This panel closes a robot's connector box and carries the inlets for power, signals and air.

From the panel's centre, y across, z up:
- It screws to a frame, 250 by 200, with M5 threads at y = ±110 and z = −80, 0 and 80. The frame's opening is 200 by 150.
- Two heavy-duty bulkhead housings, size 24 B, stand upright at y = −60 and y = 20. Their inserts are 34 by 110, their M4 screws sit at ±16 and ±65 from each centre, and their levers need 31 mm to each side.
- An air fitting with an M16 neck sits at (78, −40). Its hexagon needs 12.5 mm all round.

The power inlet brings 200 V three-phase, and the box has an M5 earth screw in its back wall, which holds the supply's earth lead. Crews plug in cables of 26 and 20 mm and are not gentle. A roof plate covers the top; otherwise the panel faces dust and oil mist. One per robot, 400 a year.

Everything here is a hole in a flat sheet, so I laser-cut it from 3 mm DC01 and powder coat it. The frame supports it all round outside a 200 by 150 opening, and the housings' own flanges stiffen it where the plugs push.

The sheet is 246 by 196, 2 mm inside the frame's edge on each side, so no corner stands out to catch a hand. Its six holes for the frame's screws are 5.5 mm.

Each housing gets a cut-out of 35 by 112. That leaves the insert 0.5 mm at its sides and 1 mm at its ends. Four 4.5 mm holes take the M4 screws. Between the two cut-outs 45 mm of sheet remain.

The air hole is 16.5 mm. The fitting's hexagon stays about 14 mm clear of the nearer housing's lever, so the lever can be worked with the hose in place.

Tumbling takes off the sharp edges before coating.

The coat insulates, and the frame's screws alone would give the panel no sure path to earth: a loose 200 V core could make it live. So it has a seventh 5.5 mm hole, at (78, 40), and the back is masked 15 mm across round it. An M5 screw and nut there hold the lug of a 6 mm² lead against the bare steel. The lead's other end needs a second M5 earth screw in the box's back wall, also on bare steel, because the first holds the supply's earth and each earth lead gets a screw of its own. I ask the box's designer for that M5 thread, 30 mm above the first, with the wall masked 15 mm across round it.

The model, in OpenSCAD:

```openscad
/* Connector panel. */

$fn = 96;

function grid(us, vs) = [for (u = us, v = vs) [u, v]];

SHEET = 3;
CLEAR_4 = 4.5;
CLEAR_5 = 5.5;
SOCKET_HOLE = 16.5;
BOX_W = 250;
BOX_H = 200;
BOX_R = 10;
PANEL_INSET = 2;
PANEL_SCREWS = grid([-110, 110], [-80, 0, 80]);
INLETS = [-60, 20];
INLET_SCREWS = grid([-16, 16], [-65, 65]);  // heavy-duty bulkhead housings, size 24 B
INLET_CUT_OUT = [35, 112];
INLET_CUT_OUT_R = 3;
AIR_INLET = [78, -40];
PANEL_EARTH = [78, 40];  // M5 screw for the earth lead; the back is masked 15 across round it

module oblong(size, r) {
    offset(r = r)
        square([size[0] - 2 * r, size[1] - 2 * r], center = true);
}

module box_outline(inset = 0) {
    oblong([BOX_W - 2 * inset, BOX_H - 2 * inset], max(BOX_R - inset, 4));
}

module holes(d, places = [[0, 0]]) {
    for (at = places)
        translate(at)
            circle(d = d);
}

module panel() {
    translate([-SHEET, 0, 0])
        rotate([90, 0, 90])
            linear_extrude(height = SHEET)
                difference() {
                    box_outline(PANEL_INSET);
                    holes(CLEAR_5, concat(PANEL_SCREWS, [PANEL_EARTH]));
                    holes(SOCKET_HOLE, [AIR_INLET]);
                    for (y = INLETS)
                        translate([y, 0]) {
                            oblong(INLET_CUT_OUT, INLET_CUT_OUT_R);
                            holes(CLEAR_4, INLET_SCREWS);
                        }
                }
}

panel();
```
